- Leads a Ø32 cable harness through the hollow drive of a robot's shoulder and keeps it off a motor shaft that spins at 2,150 rpm.
- It turns with the joint's output and also carries an encoder disc that reads the joint's angle.
- Datum: the stop in the reducer's output, lengths running rearward. The pocket there is Ø39.1 × 20, with a Ø35 bore beyond it.
- The motor shaft's bore is Ø42.
- The disc has a clamp hub with a Ø39 bore, and its front face must lie at 230.5 mm.
- Behind the disc a plastic bush, Ø39.2, guides the free end. The bush's inner step lies at 241 mm.
- The tube must go in from the rear.
- Greased cables, no dirt.
- 300 a year.

Between a Ø32 harness and a Ø42 spinning bore there is room for a thin tube only. Drawn 6063-T6 of Ø40 × 2.5 mm leaves 1 mm to the shaft all round and a Ø35 way for the cables.

Drawn tube isn't true enough for a glued joint or an encoder disc, so a Ø39 seat is turned on each end. The front one is 21 mm long. It bottoms in the reducer's pocket and is bonded there over 20 mm, about 2,450 mm² of glue for a load that is little more than friction.

The rear seat starts at 230.5 mm. Its 0.5 mm shoulder sets the disc's distance without any adjusting, and the same seat runs in the bush.

The tube is 240.5 mm long, which leaves 0.5 mm before the bush's step. Its edges are chamfered for the harness. Between the seats the tube stays as drawn.

CAD program (build123d, mm):

```python
"""Shoulder cable tube."""

from dataclasses import dataclass, replace
from build123d import *

SEAM_GAP = 1
RELIEF = 1.5
RING_IN = 2.3
ENCODER_L = 10
READER = (3, 7.5)
OUTPUT_DISC = (8.5, 10)
SEAT_STEP = 0.5
CAP_H = 9
BUSH_WALL = 2


@dataclass(frozen=True)
class Motor:
    """A frameless servo motor with its housing, rear bearing, brake, encoder and cap. Lengths run back from the reducer"""
    torque: float  # N m, all day
    peak: float
    d: float  # stator
    stack: float
    slots: int
    gap_d: float
    bore: float  # rotor
    winding: float  # overhang at each end
    lead_room: float
    spigot: float  # of the reducer, and of the end shield
    nose: float  # the end of the reducer's input
    nose_d: float
    nose_bore: float
    nose_pcd: float
    nose_m: float
    nose_l: float
    housing_d: float
    inner_d: float  # behind the stator's shoulder
    tie_pcd: float
    tie_m: float
    tie_l: float
    shield_t: float
    journal: float
    bearing_d: float
    shaft_bore: float
    tube_d: float
    tube_bore: float
    bundle: float  # the harness in its padded sleeve
    brake: float  # N m
    brake_d: float
    brake_l: float
    brake_pcd: float
    brake_m: float
    brake_screw: float
    encoder_d: float  # its discs
    socket: tuple  # width, height, length
    core: float  # phases and earth, over the insulation
    lead_hole: float  # in the end shield
    lead_y: float
    bond: float  # of the cable tube in the reducer's output
    spacer: float  # under the sensor boards
    board_r: float

    start = property(lambda m: m.nose + 4)  # of the lamination stack
    nose_grip = property(lambda m: m.nose_l - (m.nose - m.spigot) + NOSE_CLEAR)  # shaft under the heads of the nose screws
    housing_l = property(lambda m: m.start + m.stack + m.winding + m.lead_room)
    back = property(lambda m: m.housing_l + m.shield_t)  # the face that carries the brake
    brake_back = property(lambda m: m.back + m.brake_l)
    length = property(lambda m: m.brake_back + READER[1])  # to the shaft's end
    cap_back = property(lambda m: m.brake_back + ENCODER_L + CAP_H)
    lead_x = property(lambda m: (m.brake_d + m.housing_d) / 4 - 1)  # on the end shield, outside the brake
    case_d = property(lambda m: m.housing_d - 12)  # of the encoder
    case_bore = property(lambda m: m.encoder_d + 3)
    brake_seat = property(lambda m: m.brake_screw - m.shield_t - m.spigot + 1)  # under the sunk heads of the brake's screws
    shaft_seat = property(lambda m: m.journal - 2 * SEAT_STEP)  # of the encoder's motor disc
    tube_seat = property(lambda m: m.tube_d - 2 * SEAT_STEP)  # at both ends of the cable tube
    cap_r = property(lambda m: m.case_d / 2 - 4.5)  # of the cap's screws
    bush_d = property(lambda m: m.tube_seat + 2 * BUSH_WALL)
    size = property(lambda m: "Large" if m.d > 100 else "Small")


MOTOR_L = Motor(torque=8.2, peak=23, d=115, stack=50, slots=24, gap_d=87, bore=72, winding=6.5, lead_room=7.5, spigot=3,
                nose=8, nose_d=70, nose_bore=52, nose_pcd=61, nose_m=4, nose_l=12, housing_d=140, inner_d=111.5, tie_pcd=128, tie_m=6, tie_l=90,
                shield_t=7, journal=50, bearing_d=65, shaft_bore=42, tube_d=40, tube_bore=35, bundle=32,
                brake=6, brake_d=116, brake_l=15, brake_pcd=104, brake_m=5, brake_screw=16, encoder_d=84,
                socket=(32, 13, 19), core=2.2, lead_hole=10, lead_y=-5.5, bond=20, spacer=14, board_r=30)
MOTOR_H = replace(MOTOR_L, torque=12.9, peak=36, stack=80, nose_l=40, tie_l=120, brake=16, brake_l=24, brake_screw=25)
NOSE_CLEAR = 1  # between the tips of the nose screws and the back of the reducer's housing


@dataclass(frozen=True)
class Gear:
    """A hollow reducer with its torque sensor and seal. z = 0 is the seat of its flange, the output looks up"""
    size: int
    d: float  # flange
    flange_t: float
    pcd: float
    screws: int
    m: float
    screw_l: float
    seat_t: float  # the casting's wall under the flange
    body_d: float
    depth: float
    out_z: float
    out_d: float
    out_pcd: float
    out_m: float
    out_l: float
    pilot_d: float
    hub_d: float  # torque sensor
    hub_t: float
    spoke: float
    rim_d: float
    rim_bore: float
    rim_t: float
    seal_t: float
    link_pcd: float  # axial screws of the next link
    link_screws: int
    link_m: float
    link_l: float
    web_t: float
    dowel: float  # one clocks each of the joint's three flanges
    motor: Motor
    from_below: bool = False  # the link's screws go through the rim, into its web
    collar: float = 0  # how far the link that holds the unit reaches into the next

    rim_low = property(lambda g: g.out_z + RELIEF)
    rim_top = property(lambda g: g.rim_low + g.rim_t)
    hub_top = property(lambda g: g.out_z + g.hub_t)
    seal_d = property(lambda g: g.rim_d + g.seal_t + 6)
    seam = property(lambda g: g.rim_low + g.seal_t + 0.5)  # the end face of the link that holds the unit
    next_face = property(lambda g: g.seam + SEAM_GAP)  # the face opposite, of the link on the sensor
    next_end = property(lambda g: g.next_face - g.collar)
    ring_z = property(lambda g: g.next_face + RING_IN)
    web_back = property(lambda g: g.rim_top + g.web_t)
    tube_top = property(lambda g: g.out_z - 5)


GEAR_50 = Gear(50, d=220, flange_t=18, pcd=203, screws=16, m=8, screw_l=35, seat_t=17, body_d=186, depth=54, out_z=36, out_d=148, out_pcd=112, out_m=10, out_l=30, pilot_d=78,
               hub_d=136, hub_t=16, spoke=8, rim_d=212, rim_bore=172, rim_t=32, seal_t=8, link_pcd=186, link_screws=12, link_m=8, link_l=30, web_t=14, dowel=6, motor=MOTOR_H)


def outline(points):
    """A closed sketch through (x, y); a third number chamfers that corner, or rounds it if negative."""
    with BuildSketch() as sketch:
        Polygon(*[p[:2] for p in points], align=None)
        for x, y, size in (p for p in points if len(p) > 2 and p[2]):
            corner = sketch.vertices().sort_by_distance((x, y, 0))[0]
            if size > 0:
                chamfer(corner, size)
            else:
                fillet(corner, -size)
    return sketch.sketch


def turned(profile):
    """The body of revolution about z of a profile of (radius, z)."""
    half = Plane.XZ * outline(profile)
    with BuildPart() as body:
        revolve(half, Axis.Z)
    return body.part


def tube_length(gear):
    return gear.tube_top + gear.depth + gear.motor.cap_back - 0.5


def cable_tube_profile(gear):
    """z = 0 is the end that bottoms in the reducer's output and is bonded there; the rear lies toward -z. The other seat carries the encoder's output disc against a shoulder, and turns in the cap's bush."""
    motor, low = gear.motor, -tube_length(gear)
    r, seat, bore, stop = motor.tube_d / 2, motor.tube_seat / 2, motor.tube_bore / 2, -gear.tube_top - gear.depth - motor.brake_back - OUTPUT_DISC[0]
    return [(bore, low, 0.3), (seat, low, 0.3), (seat, stop), (r, stop), (r, -motor.bond - 1), (seat, -motor.bond - 1), (seat, 0, 0.3), (bore, 0, 0.3)]


gear = GEAR_50

result = turned(cable_tube_profile(gear))
```
